A log grab's carrier frame has two horizontal 80 mm square tubes. This piece joins them on the right and backs the bolted loader bracket. x is from the frame's middle, y forward from the tubes' rear faces, z up from the ground.

- Tubes at z = 145 to 225 and 520 to 600 mm, welded to this piece.
- Bracket bolts, M16, at (x, z) = (460, 545), (460, 452), (418, 262) and (418, 172). The bracket lies flat on the rear.
- Spare M16 holes at x = 293 and 373 in the two upper rows, and at 293 in the lowest.
- The bracket brings in a moment of 6 kNm about x.
- Keep within x = 240 to 525 mm, to leave the driver's view free, and behind y = 80 mm.
- Must drain; it is hot-dip galvanized.
- 150 a year, without press tools.

Two of the four bolts sit between the tubes, where only this piece holds them, so a flat plate would be soft there. It becomes a channel: an 8 mm web behind both tubes, with a flange folded forward at each edge into the gap between them. The flanges reach 76 mm at the window and 54 mm at the outside.

The flanges are cut to the gap with 0.2 mm at each end. They locate the panel between the tubes and give a seam to weld. Laser and press brake make it from one blank, with two 90° bends of 10 mm inside radius. S235 folds easily, and the channel's depth gives the stiffness.

Nine 17 mm holes take the bolts and spares. The channel is open in front, so zinc and water run off over the lower tube when the frame hangs or stands leaning forward. A 14 mm hole in the outer flange helps when the frame hangs with this side down; its edge is 43 mm above the lower tube, too high to empty the corner there.

The part in CadQuery (millimetres):

```python
"""Right panel, drawn lying on its flanges: x from the frame's middle, y up from the ground, z rearward from the tubes' rear faces."""

import cadquery as cq

FRAME_W, FRAME_BOTTOM, FRAME_TOP = 1040, 145, 600
TUBE = 80
FRAME_X, WINDOW_X = FRAME_W / 2, 244
WINDOW_BOTTOM, WINDOW_TOP = FRAME_BOTTOM + TUBE, FRAME_TOP - TUBE
SEAM = 0.2  # fit-up gap of a welded seat
PANEL_T, PANEL_R, PANEL_TOP, PANEL_CORNER = 8, 10, 592, 16
PANEL_INNER_FLANGE, PANEL_OUTER_FLANGE = 76, 54
PANEL_DRAIN, PANEL_DRAIN_D = (34, 275), 14
BOLT_HOLE = 17
UPPER_ROW, SECOND_ROW, THIRD_ROW, LOWER_ROW = 545, 452, 262, 172
HOOK_BOLT_X, EYE_BOLT_X, SPARE_X = 460, 418, (293, 373)
UPPER_HOLES, LOWER_HOLES = (*SPARE_X, HOOK_BOLT_X), (SPARE_X[0], EYE_BOLT_X)

WEB_IN, WEB_OUT = WINDOW_X + PANEL_R + PANEL_T, FRAME_X - PANEL_R - PANEL_T

low, high = WINDOW_BOTTOM + SEAM, WINDOW_TOP - SEAM

# Web and both flanges, as one bent section between the window's edges
channel = (
    cq.Workplane("XZ", origin=(0, high, 0))
    .moveTo(WINDOW_X, -PANEL_INNER_FLANGE)
    .lineTo(WINDOW_X, -PANEL_R)
    .tangentArcPoint((WEB_IN, PANEL_T), relative=False)
    .lineTo(WEB_OUT, PANEL_T)
    .tangentArcPoint((FRAME_X, -PANEL_R), relative=False)
    .lineTo(FRAME_X, -PANEL_OUTER_FLANGE)
    .lineTo(FRAME_X - PANEL_T, -PANEL_OUTER_FLANGE)
    .lineTo(FRAME_X - PANEL_T, -PANEL_R)
    .tangentArcPoint((WEB_OUT, 0), relative=False)
    .lineTo(WEB_IN, 0)
    .tangentArcPoint((WINDOW_X + PANEL_T, -PANEL_R), relative=False)
    .lineTo(WINDOW_X + PANEL_T, -PANEL_INNER_FLANGE)
    .close()
    .extrude(high - low)
)

# Web plate, reaching over the frame's tubes above and below the flanges
web = (
    cq.Workplane("XY")
    .box(WEB_OUT - WEB_IN - 2, PANEL_TOP - FRAME_BOTTOM - 2, PANEL_T, centered=False)
    .translate((WEB_IN + 1, FRAME_BOTTOM + 2, 0))
    .edges("|Z").edges("<Y").fillet(PANEL_CORNER / 2)
    .edges("|Z").edges(">Y").fillet(PANEL_CORNER)
)

bolt_holes = (
    cq.Workplane("XY")
    .pushPoints([(x, y) for x in UPPER_HOLES for y in (UPPER_ROW, SECOND_ROW)]
                + [(x, LOWER_ROW) for x in LOWER_HOLES] + [(EYE_BOLT_X, THIRD_ROW)])
    .circle(BOLT_HOLE / 2)
    .extrude(PANEL_T)
)

# Drain through the outer flange
drain = (
    cq.Workplane("YZ", origin=(FRAME_X, 0, 0))
    .center(PANEL_DRAIN[1], -PANEL_DRAIN[0])
    .circle(PANEL_DRAIN_D / 2)
    .extrude(-PANEL_T)
)

result = channel.union(web).cut(bolt_holes).cut(drain)
```
